Two of these join the motor plate of a powered prosthetic hand to its wrist flange, one on each side of the lower motor. We need 20 a year, and one design should serve both sides.

Datum: x = 0 at the plate's rear face, forward positive; z = 0 at the upper motors' axes; y = 0 at the hand's middle.
- Plate: 2.2 mm holes at y = 13.7, z = -23.5 and -31; a 2.5 mm dowel at z = -27.25 stands out 3 mm.
- Wrist flange: front face at x = -69.5; 2.7 mm holes at z = -22.5 and -32; the same dowel at z = -27.25.
- Lower drive: reaches y = 10.95. On one side its two leads, in 4 mm glands, come out at x = -49 and -53.8, z = -24. The beam is fitted from below, after the drive.
- Upper drives: undersides at z = -11. From each, two 3 mm leads come down at x = -49 and -53.8, y = -11 or 11, and bend outward, below z = -19.5, across the beam on their side.
- Glove: M2 fixings at x = -9.5 and -59.5, z = -22 and -32.5, usable from either face.

Load: 30 N up, down or sideways at a fingertip at x = 116, carried by both beams. The index fingertip is at y = 0, z = -4, the middle one at y = 22, z = -1.5. Indoors, dry.

The beam is a plain bar with work on its faces and ends, so I mill it from 6061-T6. It is 5 mm thick, 15.5 mm deep and 69.5 mm long. Its inner face stands at y = 11.2, 0.25 mm clear of the drive.

The leads need a notch that is open at the top, because the beam comes up from below. It is 12 mm wide and ends at z = -26.5, about 0.5 mm under the glands. Its floor corners have a 2.5 mm radius for the cutter. Both beams need the notch, because an upper drive's leads pass out through each, so there is one part to make.

The notch leaves 8.5 mm of depth, and that is the weakest section. The beams stand 27.4 mm apart, and the middle fingertip lies outside them, so the nearer beam takes up to 30 N x 35.7 / 27.4 = 39 N. At the notch's rear edge that is 39 N x 173 mm = 6.7 Nm. On 60 mm³ it makes 112 MPa, well below the alloy's yield of about 270 MPa.

Sideways, each beam carries at most 15 N x 173 mm = 2.6 Nm there, on 35.4 mm³, which is 73 MPa. The fingertip is 29 mm above the middle of that section, and this twist puts 30 N x 29 / 27.4 = 32 N up on one beam and down on the other. 32 N x 56.5 mm on 60 mm³ adds 30 MPa, so 103 MPa in all.

The ends are tapped 6 mm deep, two M2 in front and two M2.5 behind, each pair with a reamed dowel hole between. The four glove threads go right through and are countersunk on both faces.

The model, in CadQuery:

```python
"""Side beam. x is the brief's x, and y here is the brief's z; z = 0 here is the middle of the beam's thickness, at the brief's y = 13.7 or -13.7."""

import cadquery as cq

SNUG = 0.02
PITCH = {1.6: 0.35, 2: 0.4, 2.5: 0.45, 3: 0.5}
DOWEL_D, DOWEL_L = 2.5, 6
FRAME_TAP_L = 6
PILOT_UNDER, PILOT_PAST = 0.2, 0.55                             # a reamer's pilot hole is so much smaller, and deeper
DRILL_POINT = 0.3                                               # of its diameter
PLATE_T = 3
DOWEL_HOLE_L = DOWEL_L - PLATE_T + 0.3
BEAM_T = 5
BEAM_TOP = -19.5
BEAM_BOTTOM = -35
BEAM_CHAMFER = 0.5
BEAM_SCREW_ZS, BEAM_DOWEL_Z = (-23.5, -31), -27.25
NOTCH_X, NOTCH_W, NOTCH_Z = -50.5, 12, -26.5
GLOVE_HOLES = [(x, z) for x in (-9.5, -59.5) for z in (-22, -32.5)]     # tapped M2
GLOVE_SINK_D = 2.6
WRIST_FRONT = -69.5
WRIST_SCREW_ZS = (-22.5, -32)


def blind_hole(d, depth, pilot, past):
    """A hole along -z whose pilot goes on past it, and ends in the drill's point."""
    return (
        cq.Workplane("XZ")
        .polyline([(0, 0), (d / 2, 0), (d / 2, -depth), (pilot / 2, -depth), (pilot / 2, -depth - past),
                   (0, -depth - past - DRILL_POINT * pilot)])
        .close()
        .revolve(360, (0, 0), (0, 1))
    )


def tapped_hole(d, depth):
    return blind_hole(d, depth, d - PITCH[d], 2 * PITCH[d])


def reamed_hole(d, depth):
    return blind_hole(d, depth, round(d - PILOT_UNDER, 1), PILOT_PAST)


def holes_in_end(end, hole, zs):
    """Copies of a hole, sunk into the beam from the plane of one end."""
    return (
        cq.Workplane(end)
        .pushPoints([(z, 0) for z in zs])
        .eachpoint(lambda loc: hole.val().moved(loc), useLocalCoordinates=True)
    )


outline = [(0, BEAM_TOP), (NOTCH_X + NOTCH_W / 2, BEAM_TOP), (NOTCH_X + NOTCH_W / 2, NOTCH_Z), (NOTCH_X - NOTCH_W / 2, NOTCH_Z),
           (NOTCH_X - NOTCH_W / 2, BEAM_TOP), (WRIST_FRONT, BEAM_TOP), (WRIST_FRONT, BEAM_BOTTOM), (0, BEAM_BOTTOM)]
front = cq.Plane(origin=(0, 0, 0), xDir=(0, 1, 0), normal=(1, 0, 0))
rear = cq.Plane(origin=(WRIST_FRONT, 0, 0), xDir=(0, 1, 0), normal=(-1, 0, 0))

beam = cq.Workplane("XY", origin=(0, 0, -BEAM_T / 2)).polyline(outline).close().extrude(BEAM_T)
beam = beam.edges("|Z").edges(">>Y[1]").fillet(2.5)                         # the notch's floor
beam = beam.edges("|Z").edges(">Y").edges(">>X[1] or >>X[2]").fillet(1)     # the notch's mouth
beam = (
    beam.faces("|Z").edges()
    .filter(lambda e: WRIST_FRONT + 1 < e.Center().x < -1 and e.Center().y > NOTCH_Z - 1)
    .chamfer(BEAM_CHAMFER)
)

# M2, countersunk on both sides
beam = (
    beam.copyWorkplane(cq.Workplane("XY", origin=(0, 0, BEAM_T / 2)))
    .pushPoints(GLOVE_HOLES)
    .cskHole(2, GLOVE_SINK_D, 90)
)
underside = cq.Plane(origin=(0, 0, -BEAM_T / 2), xDir=(1, 0, 0), normal=(0, 0, -1))
beam = (
    beam.copyWorkplane(cq.Workplane(underside))
    .pushPoints([(x, -y) for x, y in GLOVE_HOLES])
    .cskHole(2, GLOVE_SINK_D, 90)
)

beam = beam.cut(holes_in_end(front, tapped_hole(2, FRAME_TAP_L), BEAM_SCREW_ZS))
beam = beam.cut(holes_in_end(rear, tapped_hole(2.5, FRAME_TAP_L), WRIST_SCREW_ZS))
for end in (front, rear):
    beam = beam.cut(holes_in_end(end, reamed_hole(DOWEL_D + SNUG, DOWEL_HOLE_L), [BEAM_DOWEL_Z]))

result = beam
```
